Each of a jaw crusher's two 1500 mm wheels sits on a 1 : 10 taper at the shaft's end, where taper and key carry the torque; this part keeps the wheel from working its way off under crushing shocks at 250 rpm, outdoors in dust and rain. The hub's outer face runs from 183.5 to 426 mm in diameter and has four M20 puller threads on a 114 mm radius, while the shaft ends 2 mm inside that face, with three M20 threads evenly spaced on a 54 mm radius and an M14 oil port between two of them on the same radius. Port and puller threads are used only to take wheel or bearing off and must stay clean until then; yearly need is 80.

The plate must pull on the hub and never bottom on the shaft. Since the shaft stops 2 mm short of the hub's face, a flat disc does that without any step.

I make it 260 mm in diameter. It then overlaps the hub's face by 38 mm and reaches 6 mm past the outer edge of the puller threads, so it covers them and the oil port against grit. Three 22 mm holes on the 54 mm radius match the shaft's threads, and there is none over the port.

From the bolt circle to the hub's inner edge the plate bridges 38 mm, and I give it 25 mm of thickness for that. Torque and the wheel's weight stay with taper and key, so plain S355 is enough. The disc is flame cut, then faced and turned, which gives it a flat seat on the hub. The outer edge has a 2 mm chamfer, and paint keeps off the rain.

CAD program (FreeCAD, mm):

```python
"""End plate."""

import math
import FreeCAD as App
import Part
from FreeCAD import Vector


def sin(angle):
    return math.sin(math.radians(angle))


def cos(angle):
    return math.cos(math.radians(angle))


def swung(point, angle, origin=(0, 0)):
    """A point of the plate's round face that is turned by angle and set at origin."""
    return (origin[0] + point[0] * cos(angle) - point[1] * sin(angle), origin[1] + point[0] * sin(angle) + point[1] * cos(angle))


LEAD_IN = 2
COVER_BOLTS = 8
END_PLATE_R, END_PLATE_T, END_BOLT_R = 130, 25, 54
CLEAR = {8: 9, 12: 13.5, 16: 17.5, 20: 22, 24: 26, 30: 33, 36: 39, 48: 52}


def bolt_circle(radius, count=COVER_BOLTS, start=22.5):
    return [swung((radius, 0), start + k * 360 / count) for k in range(count)]


END_BOLTS = bolt_circle(END_BOLT_R, 3, 90)

plate = Part.makeCylinder(END_PLATE_R, END_PLATE_T)
top_edges = [e for e in plate.Edges if e.CenterOfMass.z > END_PLATE_T - 0.01]
plate = plate.makeChamfer(LEAD_IN, top_edges)
holes = [Part.makeCylinder(CLEAR[20] / 2, END_PLATE_T, Vector(x, y, 0)) for x, y in END_BOLTS]
plate = plate.cut(holes)

result = plate
Part.show(result)
```
